A turning camera head stands on a fixed foot, which lifts it clear of its shelf and hides its cable. Design that foot. Datum: the turning axis at the shelf's top face, Z up.

- Shelf: M5 screws come up from below at X ±48.5, Y ±48.5 and reach Z 10. A 25 mm hole on the axis passes the cable.
- Head shaft: its 40 mm collar rests at Z 37, with a 20 mm pilot, 5 mm long, below. Four M4 threads in the collar lie on a 15.5 mm radius, and their screws come from below. A 19.5 mm cable unit hangs 1.5 mm under the pilot.
- Room: up to 115 mm square on the shelf. Above Z 15 stay within 100 mm square.
- Load: up to 540 N along the axis, from the lift's motor. Renters will also pull at the head.
- 150 a year, for indoor use.

The head must stand upright and central, so the pilot's bore and the face under the collar matter most. I mill both from above in one set-up, after hollowing the block from below. Aluminium keeps the weight on the lift down.

The foot is a 90 mm square box with 6 mm walls and a 6 mm top, on a flange 108 mm square and 11 mm thick. The M5 threads lie in the flange's corners, just outside the box, where the screws have 10 mm of thread and end 1 mm below the flange's top.

The hollow is 78 mm square, so there is room for a driver on the four M4 screws and for the cable unit under the shaft. The 20 mm bore runs through the 6 mm top and takes the whole 5 mm pilot. In service the foot stays on the shaft: four screws under the shelf free the complete head. The finish is white powder coat, with the bore, the face under the collar, the flange's underside and the M5 threads masked: a coat of 0.08 mm would narrow the bore by 0.16 mm, and the pilot wouldn't enter.

CAD program (OpenSCAD, mm):

```openscad
// Pedestal. Hollow foot of the head, on a square flange.

$fn = 96;
eps = 0.01;

function polar(radius, degrees) = [radius * cos(degrees), radius * sin(degrees)];
function four(x, y) = [for (j = [-1, 1], i = [1, -1]) [i * x, j * y]];

PEDESTAL_W = 90;
PEDESTAL_H = 37;
FLANGE_W = 108;
FLANGE_T = 11;
PEDESTAL_HOLES = four(48.5, 48.5);
NECK_HOLES = [for (a = [45, 135, 225, 315]) polar(15.5, a)];
SHAFT_D = 20;
CLEARANCE_M4 = 4.5;
LEAD_IN = 0.5;

module rounded_square(width, r) {
    offset(r = r) square(width - 2 * r, center = true);
}

// Through bores, from their top face at z down by depth.
module drill(points, z, d, depth) {
    for (p = points)
        translate([p[0], p[1], z - depth - eps])
            cylinder(d = d, h = depth + 2 * eps);
}

// A fitting bore with its lead-in.
module seat(points, z, d, depth) {
    drill(points, z, d, depth);
    for (p = points)
        translate([p[0], p[1], z - LEAD_IN])
            cylinder(r1 = d / 2, r2 = d / 2 + LEAD_IN + eps, h = LEAD_IN + eps);
}

module pedestal() {
    difference() {
        union() {
            linear_extrude(FLANGE_T) rounded_square(FLANGE_W, 5);
            linear_extrude(PEDESTAL_H) rounded_square(PEDESTAL_W, 5);
        }
        translate([0, 0, -eps])
            linear_extrude(PEDESTAL_H - 6 + eps) rounded_square(PEDESTAL_W - 12, 11);
        seat([[0, 0]], PEDESTAL_H, SHAFT_D, 6);
        drill(NECK_HOLES, PEDESTAL_H, CLEARANCE_M4, 6);
        drill(PEDESTAL_HOLES, FLANGE_T, 5, FLANGE_T);
    }
}

pedestal();
```
